This housing carries a robot's rolling forearm and rides on a 1 m arm, so weight costs drive torque. From the forearm's axis (x forward, y left, z up), it stands on a saddle at z −116: eight M12 screws at x −62, −10, 42, 94, y ±99; 10 mm dowels at (−36, 99) and (68, −99). Taper bearing cups, 140 and 165 across, back up at x 61.5 and 137, carrying 26 kN each; a 165 × 12 seal follows. A reducer seats at x −56 from behind: body 152, twelve M8 on 170. A gearbox lid meets it at x −138: M8 screws at y/z ±246/±52, ±172/±76, ±80/±92, 8 mm dowels at y ±246. Gears 60 across sit at y 144 and −134. Eighteen M8 screws on a 190 circle, in the forearm's flange ahead of x 180, must be reachable from behind. It runs 35 K over room temperature. 300 yearly.

Weight decides the material: A356, sand cast over one core and hardened to T6. A barrel 212 across holds the bearings, and a flat winged box behind it holds the gears. Both cup seats are cut in one holding, so they share an axis.

Aluminium grows away from steel cups. At 35 K the 165 seat loses about 0.055 mm, so I bore both seats 0.09 small and fit the cups with the housing warm; about 0.035 of grip remains. The saddle's M12 threads are 29 deep, since aluminium threads are weak. Of the two saddle dowels, one has a round hole and the other a slot pointing at it, so small errors in distance don't matter.

For the forearm's screws there is one 14 mm hole through the nose at radius 95, with a trough behind it for the key. Rolling the forearm brings each screw to it in turn.

The model, in FreeCAD:

```python
"""Elbow housing."""

import math
import FreeCAD as App
import Part
from FreeCAD import Vector

RISE = 240  # elbow pin up to the forearm's axis
STOCK = 3  # on cast faces that are machined
DRAFT = 1.5
LEAD_IN = 0.5
O_RING_LEAD = (1.2, 1.2 / math.tan(math.radians(30)))  # width and depth of the lead-in on a bore that takes an O-ring; no chamfer mill gives 20 degrees
WARM_FIT = 0.09  # for a cup in aluminium, which goes into the warmed housing and is still tight 35 K over the room
SLOT_PLAY, SLOT_ROOM = 0.02, 0.5  # of a dowel in its slot: across, and toward each end
PITCH = {3: 0.5, 4: 0.7, 5: 0.8, 6: 1, 8: 1.25, 10: 1.5, 12: 1.75, 16: 2, 24: 3}
HEAD = {3: 5.5, 4: 7, 5: 8.5, 6: 10, 8: 13, 10: 16, 12: 18, 16: 24}  # ISO 4762
TOOLING = 8  # holes by which a casting is screwed to the mill's plate
ZERO_GAUGE = 6


def plane(origin, x_dir, z_dir):
    x_dir, z_dir = Vector(*x_dir), Vector(*z_dir)
    return App.Placement(Vector(*origin), App.Rotation(x_dir, z_dir.cross(x_dir), z_dir, "ZXY"))


def level(z, x=0, y=0, out=1):
    return plane((x, y, z), (1, 0, 0), (0, 0, out))


def across(y, x=0, z=0, out=1):
    return plane((x, y, z), (1, 0, 0), (0, out, 0))


def along(x, y=0, z=0, out=1):
    return plane((x, y, z), (0, 1, 0), (out, 0, 0))


def shift(x, y, z=0):
    return App.Placement(Vector(x, y, z), App.Rotation())


def turn_z(angle):
    return App.Placement(Vector(0, 0, 0), App.Rotation(Vector(0, 0, 1), angle))


def polar(radius, angle):
    return radius * math.cos(math.radians(angle)), radius * math.sin(math.radians(angle))


def spots(on, points):
    return [on * shift(*point) for point in points]


def ring(on, circle, count, start=0):
    return spots(on, [polar(circle / 2, start + 360 * k / count) for k in range(count)])


def radial(on, radius, angle, z=0):
    """A place on a round about the plane's normal, looking outward."""
    return on * turn_z(angle) * along(radius, 0, z)


def mirrored(*points):
    """Each (x, y) with its twin at -y."""
    return [(x, side * y) for x, y in points for side in (1, -1)]


def belt(circles, z=0):
    """The outline of a belt laid anticlockwise round circles (x, y, r)."""
    pairs = list(zip(circles, circles[1:] + circles[:1]))
    normals = [math.atan2(y1 - y0, x1 - x0) - math.acos((r0 - r1) / math.hypot(x1 - x0, y1 - y0)) for (x0, y0, r0), (x1, y1, r1) in pairs]

    def rim(c, a):
        return Vector(c[0] + c[2] * math.cos(a), c[1] + c[2] * math.sin(a), z)

    edges = []
    for (circle, following), came, goes in zip(pairs, normals[-1:] + normals, normals):
        x, y, r = circle
        turn = (goes - came) % math.tau
        edges.append(Part.ArcOfCircle(Part.Circle(Vector(x, y, z), Vector(0, 0, 1), r), came, came + turn).toShape())
        edges.append(Part.LineSegment(rim(circle, goes), rim(following, goes)).toShape())
    return Part.Wire(edges)


def grown(circles, by):
    return [(x, y, r + by) for x, y, r in circles]


def oblong(x0, x1, y0, y1, r):
    return [(x1 - r, y0 + r, r), (x1 - r, y1 - r, r), (x0 + r, y1 - r, r), (x0 + r, y0 + r, r)]


def centred(size, r, x=0, y=0):
    return oblong(x - size[0] / 2, x + size[0] / 2, y - size[1] / 2, y + size[1] / 2, r)


def slab(circles, on, thick, edge=0, draft=DRAFT):
    """A belt's outline raised from a plane with draft, its far edge rounded."""
    if draft:
        far = grown(circles, -abs(thick) * math.tan(math.radians(draft)))
        solid = Part.makeLoft([belt(circles), belt(far, thick)], True, True)
    else:
        solid = Part.Face(belt(circles)).extrude(Vector(0, 0, thick))
    if edge:
        solid = solid.makeFillet(edge, [e for e in solid.Edges if abs(e.CenterOfMass.z - thick) < 0.01])
    return solid.transformed(on.toMatrix())


def side(circles, y0, y1, edge=0, draft=DRAFT):
    """A slab whose outline (x, z) is seen from the side, from y0 to y1."""
    return slab(circles, across(y0, out=-1), y0 - y1, edge, draft)


def parted(circles, half, edge=0, draft=DRAFT):
    """Two side slabs that meet at the mould's parting, y = 0."""
    return side(circles, 0, half, edge, draft).fuse(side(circles, 0, -half, edge, draft))


def course(points):
    """The edges of a closed line in the xz plane through corners (r, z), or (r, z, radius) where they are rounded."""
    at, marks = [Vector(p[0], 0, p[1]) for p in points], []
    for k, point in enumerate(points):
        if len(point) < 3:
            marks.append((at[k],))
            continue
        radius = point[2]
        back, on = (at[k - 1] - at[k]).normalize(), (at[(k + 1) % len(at)] - at[k]).normalize()
        half = back.getAngle(on) / 2
        leg = radius / math.tan(half)
        middle = (back + on).normalize() * (radius * (1 / math.sin(half) - 1))
        marks.append((at[k] + back * leg, at[k] + middle, at[k] + on * leg))
    edges = []
    for mark, following in zip(marks, marks[1:] + marks[:1]):
        if len(mark) > 1:
            edges.append(Part.Arc(*mark).toShape())
        edges.append(Part.LineSegment(mark[-1], following[0]).toShape())
    return edges


def contour(points):
    return Part.Face(Part.Wire(course(points)))


def spun(points, on=App.Placement()):
    """A contour revolved about the plane's normal."""
    return contour(points).revolve(Vector(0, 0, 0), Vector(0, 0, 1), 360).transformed(on.toMatrix())


def seat(on, steps, stock=STOCK + 1, sealed=0):
    """Stepped bore under a plane: (diameter, depth), widest first; depth 0 faces the plane. sealed: the step that an O-ring goes into.
    The step under a faced mouth has a lead-in."""
    points, top = [(0, stock)], stock
    for d, depth in steps:
        if top == 0:
            wide, deep = O_RING_LEAD if d == sealed else (LEAD_IN, LEAD_IN)
            points += [(d / 2 + wide, 0), (d / 2, -deep)]
        else:
            points.append((d / 2, top))
        top = -depth
        points.append((d / 2, top))
    return [spun([*points, (0, top)], on)]


def pad(on, circles, stock=STOCK + 1):
    """A face milled flat within a belt of circles."""
    return [slab(circles, on, stock, draft=0)]


def holes(at, d, depth, through=True, thread=0, pitch=0, reamed=False):
    """Equal holes; z of each place points out of the metal. thread: the tap's size; depth: of the thread or the full diameter."""
    r, major = d / 2, (thread or d) / 2
    end = -(depth + (0 if through else 3 * pitch + reamed))
    if through:
        wall = [(major, end), (0, end)]
    else:
        wall = [(major, -depth), (r, -depth)] if thread else []
        wall += [(r, end), (0, end - r * math.tan(math.radians(31)))]
    hole = spun([(0, 0.5), (major, 0.5), *wall])
    return [hole.transformed(place.toMatrix()) for place in at]


def tapped(at, size, depth, through=False, pitch=None):
    pitch = pitch or PITCH[size]
    return holes(at, math.ceil((size - pitch) * 10 - 0.01) / 10, depth, through, size, pitch)


def dowelled(at, d, depth, through=False):
    return holes(at, d, depth, through, reamed=True)


def grease_port(at, depth, through=False):
    return tapped(at, 10, depth, through, pitch=1)


def slotted(on, spot, centre, d, depth):
    """The slot for a dowel at this spot of a plane; centre: where the pilot or the first dowel stands.
    It runs toward the centre, so it only clocks."""
    angle = math.degrees(math.atan2(spot[1] - centre[1], spot[0] - centre[0]))
    circles = [(s * SLOT_ROOM, 0, (d + SLOT_PLAY) / 2) for s in (-1, 1)]
    return [slab(circles, on * shift(*spot) * turn_z(angle) * shift(0, 0, -depth), depth + 0.5, draft=0)]


ROLL_BODY_D, ROLL_CASE_BOLTS = 152, (170, 12)  # the roll reducer's case, and the circle and count of its bolts

SADDLE_X, SADDLE_HALF, SADDLE_Z = (-134, 112), 118, (100, 124)
SADDLE_SPOTS = mirrored(*[(x, 99) for x in (-62, -10, 42, 94)])
SADDLE_DOWELS = [(-36, 99), (68, -99)]
BARREL_R, NOSE_X = 106, 180
GEARBOX_X, GEARBOX_HIGH, WING_Y, WING_Z = (-138, -46), 107, 265, (-94, 76)
FLOOR_X = -56
ROLL_CUPS_X, NOSE_SEAL = (61.5, 137), (140, 165, 12)  # the backs of the forearm's two taper roller bearings, whose pressure lines meet the axis about 130 apart
WING = [(92, 18 - GEARBOX_HIGH), (WING_Y - 16, WING_Z[0] + 16), (WING_Y - 16, WING_Z[1] - 16), (92, GEARBOX_HIGH - 18)]
WINGS = [(y, z, 16) for y, z in [*WING, (0, GEARBOX_HIGH - 16), *((-y, z) for y, z in WING[::-1]), (0, 16 - GEARBOX_HIGH)]]
GEAR_ROOM = [(0, -17, 80), (202, -20, 26), (202, 20, 26), (0, 17, 80), (-202, 20, 26), (-202, -20, 26)]
LID_SPOTS = mirrored(*[(s * y, z) for y, z in ((246, 52), (172, 76), (80, 92)) for s in (1, -1)])
LID_DOWEL_SPOTS = [(246, 0), (-246, 0)]
PAD_Z = SADDLE_Z[1] - RISE
ROOT_RING, ROLL_ZERO_WAY = (190, 18, 10), 40  # the screws that hold the forearm on its spindle
TROUGH, TROUGH_Y, NOSE_BRIDGE = oblong(20, 128, -12, 12, 4), 86, oblong(116, 178, -34, 34, 12)
BACK_PLANE, FLOOR_PLANE, PAD_PLANE = along(GEARBOX_X[0], out=-1), along(FLOOR_X, out=-1), level(PAD_Z, out=-1)
REAR_CUP_D, NOSE_CUP_D = 140 - WARM_FIT, NOSE_SEAL[1] - WARM_FIT
ROLL_CORED, REAR_CORED, NOSE_CORED = ROLL_BODY_D - 2 * STOCK, 126, 150  # the holes that are cast
HOUSING_BACK = pad(BACK_PLANE, centred((2 * WING_Y + 8, 2 * GEARBOX_HIGH + 8), 20))
ROLL_SEAT = seat(FLOOR_PLANE, [(190, 0), (ROLL_BODY_D, 20)], sealed=ROLL_BODY_D)
REAR_CUP_SEAT = seat(along(ROLL_CUPS_X[0] - 25, out=-1), [(REAR_CUP_D, 25)])  # its lead-in is cast
NOSE_SEAT = seat(along(NOSE_X), [(2 * BARREL_R + 8, 0), (NOSE_CUP_D, NOSE_X - ROLL_CUPS_X[1])])
HOUSING_PAD = pad(PAD_PLANE, oblong(SADDLE_X[0] - 8, SADDLE_X[1] + 8, -SADDLE_HALF - 8, SADDLE_HALF + 8, 10), stock=STOCK + 3)
LID_HOLES = tapped(spots(BACK_PLANE, LID_SPOTS), 8, 20)
LID_DOWELS = dowelled(spots(BACK_PLANE, LID_DOWEL_SPOTS), 8, 12)
ROLL_CASE_HOLES = tapped(ring(FLOOR_PLANE, *ROLL_CASE_BOLTS, 180 / ROLL_CASE_BOLTS[1]), 8, 21)
SADDLE_HOLES = tapped(spots(PAD_PLANE, SADDLE_SPOTS), 12, 29)
PAD_DOWELS = [(x, -y) for x, y in SADDLE_DOWELS]
HOUSING_DOWEL = dowelled(spots(PAD_PLANE, PAD_DOWELS[:1]), 10, 14)
HOUSING_SLOT = slotted(PAD_PLANE, *PAD_DOWELS[::-1], 10, 14)
GEARBOX_PORTS_AT = [plane((-104, (a[0] + b[0]) / 2, (a[1] + b[1]) / 2), (1, 0, 0), (0, b[1] - a[1], a[0] - b[0])) * shift(0, 0, 16) for a, b in (WING[2:], WING[:2])]  # on the left wing's sloping faces
NOSE_PORT_AT, BARREL_DRAIN_AT = radial(along(0), BARREL_R, -30, NOSE_X - NOSE_SEAL[2] - 4), radial(along(0), BARREL_R, -25, 14)
HOUSING_PORTS = (grease_port([*GEARBOX_PORTS_AT, NOSE_PORT_AT], 10), holes(GEARBOX_PORTS_AT, 8, 48), holes([NOSE_PORT_AT], 5, 26), grease_port([BARREL_DRAIN_AT], 19, through=True))
HOUSING_ZERO = dowelled([radial(along(0), BARREL_R, ROLL_ZERO_WAY, NOSE_X - 10)], ZERO_GAUGE, 8)
ROOT_ACCESS = holes([along(NOSE_X, ROOT_RING[0] / 2)], HEAD[8] + 1, 54)
HOUSING_TOOLING = [holes([level(z + 3 * s, -84, y, s) for y in (-244, 244) for s, z in zip((1, -1), WING_Z[::-1])], 12, (WING_Z[1] - WING_Z[0]) / 2 + 3),
                   holes([along(sum(GEARBOX_X) / 2 + s * 52, y, -28, s) for y in (-244, 244) for s in (1, -1)], TOOLING, 52)]
HOUSING_TOOLING_HEADS = holes(spots(BACK_PLANE, [(y, 28) for y in (-244, 244)]), 13, 8, False)


def housing_skin():
    back, front = GEARBOX_X
    wings = slab(WINGS, along(back - STOCK), front - back + STOCK + 4.5, 14, 0).common(parted(oblong(back - 20, front + 4, -130, 130, 6), WING_Y + 5, 0, 1))
    barrel = spun([(0, front - 5), (BARREL_R, front - 5), (BARREL_R, 40), (BARREL_R - 2, 46, 5), (BARREL_R - 2, NOSE_X - 34, 5), (BARREL_R, NOSE_X - 28), (BARREL_R, NOSE_X + STOCK), (0, NOSE_X + STOCK)], along(0))
    blend = spun([(0, front - 20), (BARREL_R + 24, front - 20), (BARREL_R + 24, front), (BARREL_R - 0.5, front + 4, 18), (BARREL_R - 2, front + 26), (0, front + 26)], along(0))
    blend = blend.common(parted(oblong(back, NOSE_X, -86, 86, 6), BARREL_R + 30, 0, 2))  # the barrel's blend into the wings
    saddle = parted(oblong(*SADDLE_X, PAD_Z - STOCK - 2, PAD_Z + 48, 14), SADDLE_HALF, 8, 1)
    bridge = side(NOSE_BRIDGE, TROUGH_Y, BARREL_R + 12, 8)
    skin = wings.fuse(barrel).fuse(blend).fuse(saddle).fuse(bridge).removeSplitter()
    return skin.cut(side(TROUGH, TROUGH_Y, BARREL_R + 14, draft=-DRAFT))


def housing_room():
    cored, (rear, front), mouth = ROLL_CORED / 2, ROLL_CUPS_X, ROLL_CUPS_X[0] - 25
    cups = [d / 2 - STOCK for d in (REAR_CUP_D, NOSE_CUP_D)]
    gears = slab(GEAR_ROOM, along(GEARBOX_X[0] - 40), FLOOR_X - STOCK - GEARBOX_X[0] + 40, 3, 0)
    bore = spun([(0, FLOOR_X - 40), (95.5, FLOOR_X - 40), (95.5, FLOOR_X - STOCK), (cored, FLOOR_X - STOCK), (cored, FLOOR_X + 20), (78, FLOOR_X + 20), (78, FLOOR_X + 34), (88, FLOOR_X + 50, 8), (88, mouth, 8),
                 (cups[0] + 6, mouth), (cups[0], mouth + 6), (cups[0], rear - STOCK), (REAR_CORED / 2, rear - STOCK), (REAR_CORED / 2, rear + 12), (88, rear + 16, 10), (88, front - 14, 8),
                 (NOSE_CORED / 2, front - 12), (NOSE_CORED / 2, front + STOCK), (cups[1], front + STOCK), (cups[1], NOSE_X + 40), (0, NOSE_X + 40)], along(0))
    sump = slab(oblong(-65, 65, -98, 0, 8), along(FLOOR_X + 26), 58, 6, 0)
    room = gears.fuse(bore).fuse(sump).removeSplitter()
    return room.cut(side(grown(TROUGH, 10), TROUGH_Y + 4, TROUGH_Y - 10, 3))


housing = housing_skin().cut(housing_room())
for cutters in (HOUSING_BACK, ROLL_SEAT, REAR_CUP_SEAT, NOSE_SEAT, HOUSING_PAD,
                LID_HOLES, LID_DOWELS, ROLL_CASE_HOLES, SADDLE_HOLES, HOUSING_DOWEL, HOUSING_SLOT, *HOUSING_PORTS, HOUSING_ZERO, ROOT_ACCESS, *HOUSING_TOOLING, HOUSING_TOOLING_HEADS):
    housing = housing.cut(cutters)

result = housing.removeSplitter()
Part.show(result)
```
